- The hinge between the pole handle and the head of a pool vacuum; 60,000 a year.
- Datum: the outer face of the left ear. Along the axis lie the left ear (0 to 6.5 mm), a pedestal (7.1 to 37.9 mm) and the right ear (38.5 to 45 mm).
- All bores are 8.9 mm, but the last 2.5 mm of the right ear narrows to a 7.7 mm lip, which the part must snap past and hold behind.
- It is pushed in from the left, above a flat surface 6 mm below the axis.
- Load: 200 N across it at the pedestal, shared by both ears, while the handle swings.
- No tools, no grease, and no metal that might rust on a liner.

A hinge that snaps together and runs wet between plastic parts suggests moulded acetal. The shank is 8.6 mm, for 0.3 mm of clearance.

The 11 mm head stops it on the left. Its 5.5 mm radius passes the surface below with 0.5 mm to spare during insertion. On the right, a 7.4 mm neck runs through the lip to a split ball 8.6 mm across. Each prong closes 0.45 mm to pass the 7.7 mm bore, then opens behind it. The ball is narrower the other way, so it does not jam there.

The split ends 39.8 mm from the head, so the shank is solid where it crosses from pedestal to right ear. At the left crossing a coring slot leaves about 43 mm², and 100 N there gives 2.3 MPa.

Two coring slots avoid a thick solid shank. The pin is moulded lying in the parting, where one direction of pull forms every slot.

The model, in FreeCAD:

```python
"""Pivot pin. Its ball end is oval, so that it passes the last ear's lip when the prongs close."""

import math

import FreeCAD as App
import Part
from FreeCAD import Vector

PIN_PLAY = 0.3
PIN_HEAD = 2.5
PIN_SLOT = 1.8  # wide enough for the prongs to close by 0.45 each at the barb before their tips meet
CORE_BRIDGE, SHEAR_LAND = 2.5, 4  # solid shank between the slots that core out the pins, and behind the prongs
YOKE_WIDTH = 45
PIVOT_HOLE, CATCH_HOLE, CATCH_LIP = 8.9, 7.7, 2.5  # the ball snaps past a lip in the far ear
PIVOT_HEAD_D, BALL_D, BALL_BACK, PIVOT_PLAY = 11, 8.6, 1, 0.5
PIVOT_PRONG = 11  # the shank is solid where it passes from the pedestal into the far ear


def pin_outline(head_d, *shank):
    """Half the outline of a pin along x: a domed head that bears at x = 0, and the shank's corners from there on."""
    rise = PIN_HEAD / 2
    dome_r = (rise**2 + (head_d / 2) ** 2) / (2 * rise)
    half_angle = math.asin(head_d / 2 / dome_r) / 2
    dome_mid = Vector(-PIN_HEAD + dome_r * (1 - math.cos(half_angle)), dome_r * math.sin(half_angle), 0)
    top, rim = Vector(-PIN_HEAD, 0, 0), Vector(-PIN_HEAD / 2, head_d / 2, 0)
    dome = Part.Arc(top, dome_mid, rim).toShape()
    corners = [Vector(x, y, 0) for x, y in [(0, head_d / 2), *shank, (shank[-1][0], 0)]]
    sides = Part.makePolygon([rim, *corners, top])
    return Part.Face(Part.Wire([dome, *sides.Edges]))


def slot_face(x, length):
    """A round-ended slot along x, centred at x."""
    w = PIN_SLOT / 2
    x0, x1 = x - length / 2 + w, x + length / 2 - w
    edges = [
        Part.LineSegment(Vector(x0, -w, 0), Vector(x1, -w, 0)),
        Part.Arc(Vector(x1, -w, 0), Vector(x1 + w, 0, 0), Vector(x1, w, 0)),
        Part.LineSegment(Vector(x1, w, 0), Vector(x0, w, 0)),
        Part.Arc(Vector(x0, w, 0), Vector(x0 - w, 0, 0), Vector(x0, -w, 0)),
    ]
    return Part.Face(Part.Wire([edge.toShape() for edge in edges]))


def pin_slots(tip, prong):
    """The slot between a pin's prongs, and two that core out its shank."""
    start = 0.5
    pitch = (tip - prong - SHEAR_LAND + CORE_BRIDGE - start) / 2
    return [
        slot_face(tip, 2 * prong),
        *[slot_face(start + (pitch - CORE_BRIDGE) / 2 + i * pitch, pitch - CORE_BRIDGE) for i in range(2)],
    ]


r, neck = (PIVOT_HOLE - PIN_PLAY) / 2, (CATCH_HOLE - PIN_PLAY) / 2
shoulder = YOKE_WIDTH - CATCH_LIP - PIVOT_PLAY
barb = YOKE_WIDTH + PIVOT_PLAY

ellipse = Part.Ellipse(Vector(barb, BALL_D / 2 + 0.05, 0), Vector(barb, 0, neck + 0.05), Vector(barb, 0, 0))
oval = Part.Face(Part.Wire([ellipse.toShape()])).extrude(Vector(BALL_D, 0, 0))
ball = Part.makeSphere(BALL_D / 2, Vector(barb + BALL_BACK, 0, 0), Vector(1, 0, 0)).common(oval)
shank = pin_outline(
    PIVOT_HEAD_D, (0, r), (shoulder - 1, r), (shoulder, neck), (barb, neck)
).revolve(Vector(0, 0, 0), Vector(1, 0, 0), 360)
slots = [
    face.translated(Vector(0, 0, -PIVOT_HOLE)).extrude(Vector(0, 0, 2 * PIVOT_HOLE))
    for face in pin_slots(barb + BALL_BACK + BALL_D / 2, PIVOT_PRONG)
]

result = shank.fuse(ball).cut(slots).removeSplitter()
Part.show(result)
```
